We need the base of a slow-close device that sticks on a piano's lacquered cheek block, on a flat strip 125 × 40 mm, with at least 2,000 mm² of bonded face. It holds two 4 mm cross pins, both 8.2 mm above the bonded face: the anchor pin of an oil damper, and 92 mm behind it the pivot of an arm 25.9 mm wide. The damper, 12 mm across, lies between them and pushes the pins apart with up to 1,160 N.

The arm carries another cross pin, whose ends are 7 mm across and reach 29.4 mm from tip to tip. When the arm is folded, that pin lies 78.3 mm behind the anchor pin and 13.1 mm above the bonded face. Indoor use, 30,000 a year.

The base is a channel of 1.5 mm S235, pierced, trimmed and bent in a progressive die, then tumbled and painted. At 30,000 a year the die pays for itself.

- **Width:** 29.5 mm outside leaves 0.3 mm on each side of the arm for paint and free turning.
- **Bonded face:** 23.5 mm stays flat between the bends over 102.3 mm of length, about 2,400 mm².
- **Walls:** they rise to 13 mm ears at the pins but stay at 7.5 mm between them. The folded arm's cross pin overlaps the walls sideways, and ears carried through at full height would hit it. As drawn it clears by almost 2 mm.
- **Strength:** the pins pull 6.3 mm above the section's centroid, which gives 20 + 173 = 193 MPa at the wall's top edge, against 235 MPa yield.
- **Holes:** 4.3 mm, with 3 mm of flat wall between hole and bend, so that bending doesn't pull them oval.

The model, in CadQuery:

```python
"""Base."""

import cadquery as cq

SHEET = 1.5
BEND_R = 1.5
HEEL = SHEET + BEND_R  # where a wall leaves its bend
BASE_W = 29.5
PIN_HOLE = 4.3
PIN_Z = 8.2
SPAN = 92  # anchor to pivot
BASE_FROM, BASE_TO = -5.5, 96.8
WALL_Z, EAR_Z, EAR_R = 7.5, 13, 4.5
BASE_WALL = [(BASE_FROM, HEEL, 0), (-4.6, EAR_Z, EAR_R), (4, EAR_Z, EAR_R), (11, WALL_Z, 15),
             (81, WALL_Z, 20), (91, EAR_Z, EAR_R), (97.8, EAR_Z, EAR_R), (BASE_TO, HEEL, 0)]


def wall_blank(corners):
    blank = (
        cq.Workplane("YZ", origin=(-BASE_W / 2, 0, 0))
        .polyline([c[:2] for c in corners])
        .close()
        .extrude(SHEET)
    )
    for y, z, radius in corners:
        if radius:
            corner = cq.selectors.NearestToPointSelector((-BASE_W / 2 + SHEET / 2, y, z))
            blank = blank.edges("|X").edges(corner).fillet(radius)
    return blank


floor = (
    cq.Workplane("XZ", origin=(0, BASE_FROM, 0))
    .center(0, HEEL)
    .slot2D(BASE_W, 2 * HEEL)
    .slot2D(BASE_W - 2 * SHEET, 2 * BEND_R)
    .extrude(BASE_FROM - BASE_TO)
    .intersect(
        cq.Workplane("XY", origin=(0, BASE_FROM, 0))
        .box(BASE_W, BASE_TO - BASE_FROM, HEEL, centered=(True, False, False))
    )
)

pin_holes = (
    cq.Workplane("YZ", origin=(-BASE_W / 2, 0, 0))
    .pushPoints([(0, PIN_Z), (SPAN, PIN_Z)])
    .circle(PIN_HOLE / 2)
    .extrude(SHEET)
)
wall = wall_blank(BASE_WALL).cut(pin_holes)

result = floor.union(wall).union(wall.mirror("YZ"))
```
